At the tail of a small quadcopter sits a holder for the video antenna. Pilots fit their own, with bare stems of 3 to 3.5 mm, and swap them after crashes, so no glue and no tools. 400 a year.

Measure from the midpoint between the two tail posts, on the surface where the holder rests.

- Posts: 3.6 mm in diameter, 10.75 mm either side.
- Top plate: its underside is 6.7 mm up and it ends 4.0 mm behind the posts. An O-ring, 3.5 x 1 mm, goes round each post beneath it; the plate is screwed down last.
- A receiver, 11 mm wide, and its 9 mm wide end stop occupy the middle as far as 1.7 mm behind the posts. The stop is 1.2 mm high; the receiver's aerial, 2.6 mm wide, stands 5 mm high just ahead of the posts.

The stem should point backwards and up at 30 to 50 degrees. Its lead, with a U.FL plug on the end, runs forward into the bay and needs a way 2.4 mm wide and 3 mm high. The antenna weighs about 5 g, or 0.3 N at full thrust. Behind the holder there is open air.

Stems from 3 to 3.5 mm cannot all fit one plain bore, so rubber does the gripping. The socket has a 3.8 mm bore, 4.8 mm deep, square to a sloping rear face, which points the stem about 39 degrees up. An O-ring of 2.6 mm bore and 1.2 mm cord lies across it and stretches over any of the stems. It is pushed up a slot from the underside; the slot's neck is 4.2 mm wide and its seat 5.4 mm, so the ring, 5 mm across when slack, snaps in and stays.

The thickest stems set both widths. A seat no wider than the slack ring is too tight: round a 3.5 mm stem it leaves 0.75 mm for the 1.2 mm cord, and 13.0 mm³ for 13.5 mm³ of rubber, so the stem jams. At 5.4 mm the rubber fills 78% of the room. The bore gives such a stem 0.3 mm of play, since the 0.1 mm that a 3.6 mm bore leaves is less than the usual scatter of powder printing.

A channel, 2.4 x 3 mm, leads from the socket's floor forward along the underside for the lead. Its mouth is higher: the receiver's end stop stands less than 1 mm in front of it, and with a mouth 3 mm high leaves about 2.1 mm of the 3 mm that the lead's plug needs. Over its front 3 mm the channel is therefore 4.2 mm high, which leaves 3 mm over the stop, and 1.9 mm of body above the channel.

The body bridges the posts behind the receiver, with a notch for it in front. Its 3.9 mm bores end in cones 0.6 mm under the top plate. The plate squeezes the post O-rings into them, which centres the holder and presses it down.

The slanted socket, cross slot and channel would need a mould with several slides; PA12 powder printing makes them directly.

The model, in build123d:

```python
"""Antenna holder, placed as in the whole quadcopter: +y points backwards, z = 0 is the ground, and the brief's datum lies at (0, 56.6, 21.8)."""

from build123d import *

sole_t = 3.5  # this and the next lines add up the frame's levels, from the ground to the top plate's underside at top_z
plate_t = 2
arm_t = 3
stack_room = 18
print_play = 0.3  # between a printed piece and what it fits over
bottom_z = sole_t
arm_z = bottom_z + plate_t
middle_z = arm_z + arm_t
deck_z = middle_z + plate_t
top_z = deck_z + stack_room
lead_in = 0.3
post_d = 3.6
sleeve_bore, sleeve_gap = post_d + print_play, 0.6
sleeve_top = top_z - sleeve_gap
ring_seat_d = 5.1
tail_post = (10.75, 56.6)
holder_z = 21.8
holder_front = [(5.6, 59, 0), (7.4, 53.4, 0), (13.9, 53.4, 0), (13.9, 60.3, 0)]
holder_low, holder_high = (5.1, 69, 0), (10.7, 64, 0)
socket_d, socket_h, socket_bore, socket_blend, socket_floor = 5.6, 2.2, 3.8, 1, 2.6
grip_bore, grip_cord, grip_depth, grip_neck = 2.6, 1.2, 1.4, 4.2  # an O-ring in a keyhole slot grips antenna stems of 3 to 3.5
grip_room = 0.4  # the seat is so much wider than the slack ring, which swells round a thick stem
lead_way_w, lead_way_h = 2.4, 3  # for the antenna's lead and U.FL plug
lead_mouth_l, lead_mouth_h = 3, 4.2  # the way's front end, which clears the receiver's end stop
ON_FLOOR = (Align.CENTER, Align.CENTER, Align.MIN)


def outline(corners, plane=Plane.XY):
    """A face through the corners, each rounded to its radius."""
    with BuildSketch(plane) as face:
        with BuildLine():
            FilletPolyline([corner[:2] for corner in corners], radius=[corner[2] if len(corner) > 2 else 0 for corner in corners], close=True)
        make_face()
    return face.sketch


def whole(half):
    return half + [(-x, y, r) for x, y, r in reversed(half) if x]


def pair(*spots):
    return [(side * x, y) for x, y in spots for side in (1, -1)]


def down(spots, z):
    return [Location((x, y, z)) for x, y in spots]


def up(spots, z):
    return [Location((x, y, z), (180, 0, 0)) for x, y in spots]


def across(x):
    """The upright plane along the body at x: sketches are (y, z), and extrude toward +x."""
    return Plane.YZ.offset(x)


def post_way(spots, z):
    """The bores for posts, from z up to the holder's top face, with a lead-in below and the O-ring's cone above."""
    with BuildPart() as bores:
        with Locations(down(spots, z)):
            Cylinder(sleeve_bore / 2, sleeve_top - z, align=ON_FLOOR)
            Cone(sleeve_bore / 2 + lead_in, sleeve_bore / 2, 0.5, align=ON_FLOOR)
        with Locations(up(spots, sleeve_top)):
            Cone(ring_seat_d / 2, sleeve_bore / 2, (ring_seat_d - sleeve_bore) / 2, align=ON_FLOOR)
    return bores.part


holder_foot, holder_brow = Vector(0, holder_low[1], holder_z), Vector(0, holder_high[1], sleeve_top)
holder_slope = Plane((holder_foot + holder_brow) / 2, x_dir=(-1, 0, 0), z_dir=(holder_brow - holder_foot).cross(Vector(1, 0, 0)))  # its y runs up the slope

brow, grip_d = holder_brow, grip_bore + 2 * grip_cord + grip_room
with BuildPart() as holder:
    loft([outline(whole([*holder_front, holder_low]), Plane.XY.offset(holder_z)), outline(whole([*holder_front, holder_high]), Plane.XY.offset(sleeve_top))], ruled=True)
    fillet([edge for edge in holder.edges() if edge.center().Y > 60 and edge.bounding_box().size.Z > 1], 0.8)
    # Lip along the top edge
    with BuildSketch(across(0)):
        Polygon((brow.Y - 2.4, brow.Z), (brow.Y, brow.Z), (brow.Y - 0.5, top_z + 0.7), (brow.Y - 1.4, top_z + 0.7), align=None)
    extrude(amount=holder_high[0] - 0.5, both=True)
    # Socket for the antenna's stem, blended into the slope
    with Locations(holder_slope):
        Cylinder(socket_d / 2, socket_h, align=ON_FLOOR)
    root, mouth = holder.edges(Select.LAST).filter_by(GeomType.CIRCLE).sort_by(Axis(holder_slope.origin, holder_slope.z_dir))
    fillet(root, socket_blend)
    fillet(mouth, 0.4)
    with Locations(holder_slope.offset(-socket_floor)):
        Cylinder(socket_bore / 2, socket_floor + socket_h, align=ON_FLOOR, mode=Mode.SUBTRACT)
    # The O-ring is pushed up its slot from the underside
    with BuildSketch(holder_slope.offset(-grip_depth)):
        Circle(grip_d / 2)
        Rectangle(grip_neck, 2 * grip_d, align=(Align.CENTER, Align.MAX))
    extrude(amount=grip_cord / 2 + 0.05, both=True, mode=Mode.SUBTRACT)
    with Locations((0, holder_front[0][1], holder_z)):
        Box(lead_way_w, holder_slope.origin.Y - holder_front[0][1], lead_way_h, align=(Align.CENTER, Align.MIN, Align.MIN), mode=Mode.SUBTRACT)
        Box(lead_way_w, lead_mouth_l, lead_mouth_h, align=(Align.CENTER, Align.MIN, Align.MIN), mode=Mode.SUBTRACT)
    add(post_way(pair(tail_post), holder_z), mode=Mode.SUBTRACT)

result = holder.part
```
